- Houses two pairs of spur gears in a robot's hand, and joins the hand's beam to everything ahead of it.
- Datum: the roll axis, with z = 0 on the beam's end face.
- Beam: M6 threads at x = −13 and 25, y = ±24, and a 25 mm hole on the axis. A gear's hub, 21 mm across, comes down to z = 4, and its nut reaches on into that hole.
- Gears: 92.5 mm across on the roll axis, and 62.5 mm on a second axis at x = −65.6, y = −36.4. Their teeth lie between z = 9 and 38.
- Motor, on the second axis, behind z = 0: a 32 mm spigot 3 mm high, and four M5 threads 10 mm deep on a 44 mm circle, at 45° to x.
- A lid closes the front at z = 42 and carries the gripper.
- Load: 190 N m bending, 30 N m twist.
- Grease inside, splashes outside.
- 10 a year.

Ten a year rules out a casting, so the case is milled from 6061 plate as an open tray, 42 mm deep. Its outline wraps the two gear circles with radii of 55 and 40 mm. Walls of 7.5 mm then leave 1.25 mm round the gears' tips.

The floor carries the load. It is 8 mm thick, and the lowest gear runs only 1 mm above it, so no screw head may stand proud. All eight screws are countersunk from inside: four M6 into the beam and four M5 into the motor. The beam's screws lie 38 mm apart the narrow way, so 190 N m pulls each with 190 / 0.038 / 2 = 2.5 kN, well within an M6.

A 32 mm hole centres the motor. A 25 mm hole passes the hub and nut. Six M4 threads, 10 mm deep in the middle of the wall, hold the lid, with 1.75 mm of metal on either side.

The part in CadQuery (millimetres):

```python
"""Gear case."""

import math
import cadquery as cq

CLEAR = {3: 3.4, 4: 4.5, 5: 5.5, 6: 6.6, 8: 9, 10: 11, 12: 13.5}
SUNK = 2.24  # countersunk head, in thread diameters (ISO 10642)


def polar(r, angle):
    return r * math.cos(math.radians(angle)), r * math.sin(math.radians(angle))


def circle_of(n, d, start=0):
    return [polar(d / 2, start + 360 * k / n) for k in range(n)]


def grid(xs, ys):
    return [(x, y) for x in xs for y in ys]


CASE_Z = 250
LID_Z = 292
HAND_M, HAND_GEAR_TEETH, HAND_PINION_TEETH, HAND_MOTOR_ANGLE = 1.25, 72, 48, 209
HAND_MOTOR_AT = polar(HAND_M * (HAND_GEAR_TEETH + HAND_PINION_TEETH) / 2, HAND_MOTOR_ANGLE)
CASE_R, LOBE_R, CASE_WALL, CASE_FLOOR = 55, 40, 7.5, 8
LID_SCREWS = [polar(CASE_R - CASE_WALL / 2, HAND_MOTOR_ANGLE + a) for a in (82, 147, 213, 278)] + [
    (HAND_MOTOR_AT[0] + x, HAND_MOTOR_AT[1] + y) for x, y in (polar(LOBE_R - CASE_WALL / 2, HAND_MOTOR_ANGLE + a) for a in (-50, 50))]
BEAM_SCREWS = grid((-13, 25), (-24, 24))
MOTOR_SCREWS = circle_of(4, 44, 45)


def top(z):
    return cq.Workplane("XY", origin=(0, 0, z))


def band(on, *circles):
    """The outline of a band round the circles (x, y, r), taken anticlockwise."""
    runs = []
    for (x1, y1, r1), (x2, y2, r2) in zip(circles, circles[1:] + circles[:1]):
        runs.append(math.degrees(math.atan2(y2 - y1, x2 - x1) - math.acos((r1 - r2) / math.hypot(x2 - x1, y2 - y1))))
    shape = on
    for i, ((x, y, r), a, b) in enumerate(zip(circles, runs[-1:] + runs, runs)):
        sweep = (b - a) % 360
        start, middle, end = moved([polar(r, a + t * sweep) for t in (0, 0.5, 1)], (x, y))
        shape = shape.lineTo(*start) if i else shape.moveTo(*start)
        shape = shape.threePointArc(middle, end)
    return shape.close()


def drill(body, face, points, d, depth):
    """Holes into a face. Tapped holes are drawn at the thread's diameter."""
    return body.copyWorkplane(face).pushPoints(points).hole(d, depth)


def countersink(body, face, points, m, depth):
    return body.copyWorkplane(face).pushPoints(points).cskHole(CLEAR[m], SUNK * m, 90, depth)


def moved(points, to):
    return [(x + to[0], y + to[1]) for x, y in points]


def case_outline(on, less=0):
    return band(on, (0, 0, CASE_R - less), (*HAND_MOTOR_AT, LOBE_R - less))


depth = LID_Z - CASE_Z
case = case_outline(top(0)).extrude(depth)
case = case.cut(case_outline(top(CASE_FLOOR), CASE_WALL).extrude(depth))
case = drill(case, top(CASE_FLOOR), [(0, 0)], 25, CASE_FLOOR)
case = drill(case, top(CASE_FLOOR), [HAND_MOTOR_AT], 32, CASE_FLOOR)
case = countersink(case, top(CASE_FLOOR), BEAM_SCREWS, 6, CASE_FLOOR)
case = countersink(case, top(CASE_FLOOR), moved(MOTOR_SCREWS, HAND_MOTOR_AT), 5, CASE_FLOOR)
case = drill(case, top(depth), LID_SCREWS, 4, 10)

result = case
```
